- The outer body of a rescue buoy's float: it gives the fabric cover its shape and holds 55 litres of flotation resin, poured in upside down, which foams to 32 g/l and bonds.
- Datum: x aft from the bow, z up from the base line.
- Cover, outside, 1 mm thick: half width and crown height 88/253 at x 87, 138/309 at 213, 177/381 at 402, 190/411 from 760 to the end at 1,321.
- Below: a separate base, glued on at z 183, with a raised block, 670 x 280 at its top at z 220, round x 944.
- Upright passages: a tower and its plugs, 96 x 110 at x 572; a post of 14 at x 480; a 25 mm strap with hook and fingers on each side, at x 402 (y ±143) and x 1,080 (y ±155).
- Swimmers lean and knock on it.
- 300 yearly.

The body must be soft outside, light inside and exact enough to fill its cover. A solid moulding would be heavy, so I mould only a skin of closed-cell foam, 6 mm thick and open underneath, and let the resin fill it.

The skin is pressed between a cavity and a core. The passages widen upward by 1 degree and the stern leans in by 1.5, so both tools draw. Walls of 6 mm also surround the passages, and keep the resin out of them. The two rear niches have no room for this: between their floor and the recess for the base's block, a web of only 1.1 mm at z 183 and 2.8 mm at z 207 would remain, too thin to mould soundly. So I leave the web out from z 183 up to z 211, and the glued block itself closes the niche there. This opening is 53 mm long at its foot and narrows upward by 5 degrees a side, so that it draws with the core. Over the niche's whole 56 mm it would cut into the walls' rounded corners, and leave them only 1.1 mm on the block at z 207. Now the walls end round it in edges at least 3.6 mm thick, and a glued seam at least 3 mm wide on the block keeps the resin out.

Ahead of about x = 130 the bow is too slim for a useful hollow, and it takes the knocks, so it is solid.

The outside lies 0.2 mm inside the cloth. The upper stern edge has a radius of about 21 mm. The side niches are 56 mm wide, enough for a hook and two fingers, and open outward so that the strap can be reached. The lower edge and the hatch recess follow the base for gluing.

The part in CadQuery (millimetres):

```python
"""Float."""

import math
import cadquery as cq

WALL = 3
LENGTH = 1350
KEEL_Z, SHEER_Z = 20, 172  # underside of the keel pad, top of the hull's flange
DECK_Z = SHEER_Z + WALL
PARALLEL_X = 760  # hull and cover keep one section aft of here
PAD_HALF, CHINE_Z, SHEER_HALF = 55, 58, 173
RIM_HALF = 194
HULL_ROWS = [(24, 149, 6, 160, 19), (40, 139, 6, 160, 36), (74, 116, 7, 159, 61), (141, 77, 7, 157, 94), (207, 55, 8, 156, 119), (300, 40, 9, 151, 144),
             (409, 28, 13, 134, 162), (475, 23, 19, 115, 167), (587, KEEL_Z, 37, 83, 172), (680, KEEL_Z, 51, 64, SHEER_HALF), (PARALLEL_X, KEEL_Z, PAD_HALF, CHINE_Z, SHEER_HALF)]
CLOTH = 1
DOME_Z, DOME_LEAN = 170, 1.5  # the cover's arch springs here, leaning in by this angle
COVER_END_X = 1321
CROWN_Z = 411
COVER_ROWS = [(9, 19, 183, 1.9), (21, 38, 198, 1.9), (43, 60, 220, 1.85), (87, 88, 253, 1.8), (143, 113, 281, 1.8), (213, 138, 309, 1.8), (281, 157, 338, 1.85),
              (345, 169, 366, 1.95), (402, 177, 381, 2.05), (484, 184, 394, 2.2), (629, 189, 407, 2.35), (PARALLEL_X, 190, CROWN_Z, 2.35)]
FRONT_STRAP, REAR_STRAP = (402, 321), (1080, 350)  # x, and the height of the strap's ends
MAST_X = 480
HATCH_X, HATCH_L, HATCH_W, HATCH_R, HATCH_LAND = 944, 600, 210, 30, 24
COAMING_H = 15
HATCH_CROWN = 15
FLOAT_GAP, FLOAT_WALL, FLOAT_BASE_T, FLOAT_DRAFT, FLOAT_NOSE_X, FLOAT_END_R = 0.2, 6, 8, 1, 130, 22
WELL_X, WELL_L, WELL_W = 572, 96, 110  # foot of the well under the cover's opening
POST_D = 14
ANCHOR_IN = 15
CHAINPLATE_W = 18
NICHE_W, NICHE_R, NICHE_GAP = 56, 8, 1.5  # room in the float's side for a girth, its hook and two fingers
WEB_CUT, WEB_CUT_TOP = (54, 40), 211  # opening in a rear niche's floor, which the base's block closes: its size at the deck's height, and its top
SIDES = -1, 1  # port, starboard


def sin(degrees):
    return math.sin(math.radians(degrees))


def cos(degrees):
    return math.cos(math.radians(degrees))


def tan(degrees):
    return math.tan(math.radians(degrees))


def along(rows, x):
    """The columns of a table at x, on curves that pass through its rows and never overshoot them."""
    if x >= rows[-1][0]:
        return rows[-1][1:]
    k = min(max(sum(row[0] <= x for row in rows) - 1, 0), len(rows) - 2)
    step = rows[k + 1][0] - rows[k][0]
    t, values = (x - rows[k][0]) / step, []
    for column in range(1, len(rows[0])):
        rates = [(b[column] - a[column]) / (b[0] - a[0]) for a, b in zip(rows, rows[1:])]
        slopes = [rates[0], *(2 * p * q / (p + q) if p * q > 0 else 0 for p, q in zip(rates, rates[1:])), 0]
        values.append((1 + 2 * t) * (1 - t) ** 2 * rows[k][column] + t * t * (3 - 2 * t) * rows[k + 1][column] + t * (1 - t) * step * ((1 - t) * slopes[k] - t * slopes[k + 1]))
    return values


def stations(start, end, count):
    """Places for the sections of a loft, closer together toward its ends."""
    return [start + (end - start) * (0.15 * t + 0.85 * t * t * (3 - 2 * t)) for t in (k / (count - 1) for k in range(count))]


def normal_of(surface, x, t):
    """Outward normal of surface(x, t), t running from port to starboard over its top."""
    return (surface(x + 0.1, t) - surface(x - 0.1, t)).cross(surface(x, t + 0.001) - surface(x, t - 0.001)).normalized()


def inset_point(point, normal, inset):
    """The point of the same cross-section that lies `inset` under the surface."""
    across = cq.Vector(0, normal.y, normal.z)
    return point - across * (inset / across.dot(across))


def cover_point(x, turn):
    """A point of the cover; turn is 0 on the crown and -1 or 1 at the foot of the port or starboard side."""
    half, crown, fullness = along(COVER_ROWS, x)
    across, up = sin(90 * turn), cos(90 * turn)
    reach = (abs(across) ** fullness + abs(up) ** fullness) ** (1 / fullness)
    rise = (crown - DOME_Z) * up / reach
    return cq.Vector(x, (half - rise * tan(DOME_LEAN)) * across / reach, DOME_Z + rise)


def cover_section(x, inset):
    points = [inset_point(cover_point(x, k / 10), normal_of(cover_point, x, k / 10), inset) for k in range(-10, 11)]
    for end in (0, -1):
        points[end] = cq.Vector(x, points[end].y, DOME_Z)
    arch = cq.Edge.makeSpline(points, parameters=[float(k) for k in range(21)])
    return cq.Wire.assembleEdges([arch, cq.Edge.makeLine(points[-1], points[0])])


def dome(inset, start=COVER_ROWS[0][0]):
    """The arch of the cover as a solid, `inset` under its outer face."""
    end_plane = cq.Plane(origin=(COVER_END_X, 0, DOME_Z), xDir=(0, 1, 0), normal=(cos(DOME_LEAN), 0, sin(DOME_LEAN)))
    aft = (
        cq.Workplane(obj=cq.Solid.extrudeLinear(cover_section(PARALLEL_X, inset), [], cq.Vector(LENGTH - PARALLEL_X, 0, 0)))
        .cut(cq.Workplane(end_plane).workplane(offset=-inset).rect(1000, 1000).extrude(100))
        .faces(">X").edges(">Z").fillet(FLOAT_END_R - inset)
    )
    body = cq.Solid.makeLoft([cover_section(x, inset) for x in stations(start, PARALLEL_X, 30)])
    return (
        cq.Workplane(obj=body)
        .cut(cq.Workplane("YZ", origin=(start + 1 + inset, 0, 0)).rect(1000, 1000).extrude(-100))
        .union(aft)
    )


ANCHORS = [(x, side * round(along(HULL_ROWS, x)[3] - WALL - ANCHOR_IN)) for x, _ in (FRONT_STRAP, REAR_STRAP) for side in SIDES]


def niche_floor(y):
    return abs(y) - CHAINPLATE_W / 2 - NICHE_GAP


def rounded(length, width, corner):
    return cq.Sketch().rect(length, width).vertices().fillet(corner)


def hatch_room(grow):
    """A drafted, rounded block over the hatch; its length, width and corners are set at its top."""
    draft = 5
    height = COAMING_H + HATCH_CROWN + 8 + grow
    margin = HATCH_LAND + 3 + grow + height * tan(draft)
    return (
        cq.Workplane("XY", origin=(HATCH_X, 0, DECK_Z - 1))
        .placeSketch(rounded(HATCH_L + 2 * margin, HATCH_W + 2 * margin, HATCH_R + margin))
        .extrude(height, taper=draft)
        .faces(">Z").edges().fillet(6 + grow)
    )


def float_shafts(grow):
    """The well under the cover's opening, the hole for the mast post and the niches for the girths, all widening upward."""
    height = CROWN_Z - DECK_Z + 4
    shafts = (
        cq.Workplane("XY", origin=(MAST_X, 0, DECK_Z - 1))
        .circle(POST_D / 2 + 0.5 + grow)
        .extrude(height, taper=-FLOAT_DRAFT)
    )
    outlines = [(WELL_X, 0, rounded(WELL_L + 2 * grow, WELL_W + 2 * grow, 16 + grow))]
    for x, y in ANCHORS:
        floor, mouth = niche_floor(y) - grow, RIM_HALF + NICHE_R
        outlines.append((x, math.copysign(floor + mouth, y) / 2, rounded(NICHE_W + 2 * grow, mouth - floor, NICHE_R + grow)))
    for x, y, outline in outlines:
        shafts = shafts.union(
            cq.Workplane("XY", origin=(x, y, DECK_Z - 1)).placeSketch(outline).extrude(height, taper=-FLOAT_DRAFT)
        )
    return shafts


def float_room():
    """Inside the skin, aft of the solid nose."""
    nose_plane = cq.Plane(origin=(FLOAT_NOSE_X + 2, 0, DOME_Z), xDir=(0, 1, 0), normal=(cos(FLOAT_DRAFT), 0, -sin(FLOAT_DRAFT)))
    return (
        dome(CLOTH + FLOAT_GAP + FLOAT_WALL, FLOAT_NOSE_X - FLOAT_WALL - CLOTH - 2)
        .cut(cq.Workplane(nose_plane).rect(1000, 1000).extrude(-100))
        .cut(float_shafts(FLOAT_WALL))
    )


def float_parting():
    """All that lies under the glued seam between the float and its base."""
    return (
        cq.Workplane("XY", origin=(0, 0, DECK_Z + FLOAT_BASE_T - 40))
        .box(LENGTH, 2 * RIM_HALF + 20, 40, centered=(False, True, False))
        .union(hatch_room(FLOAT_BASE_T))
    )


shell = dome(CLOTH + FLOAT_GAP)
for room in (float_parting(), float_shafts(0), float_room()):
    shell = shell.cut(room)
for x, y in ANCHORS[2:]:  # leaves out the thin web between each rear niche and the block
    shell = shell.cut(cq.Workplane("XY", origin=(x, y, DECK_Z)).rect(*WEB_CUT).extrude(WEB_CUT_TOP - DECK_Z, taper=5))

result = shell
```
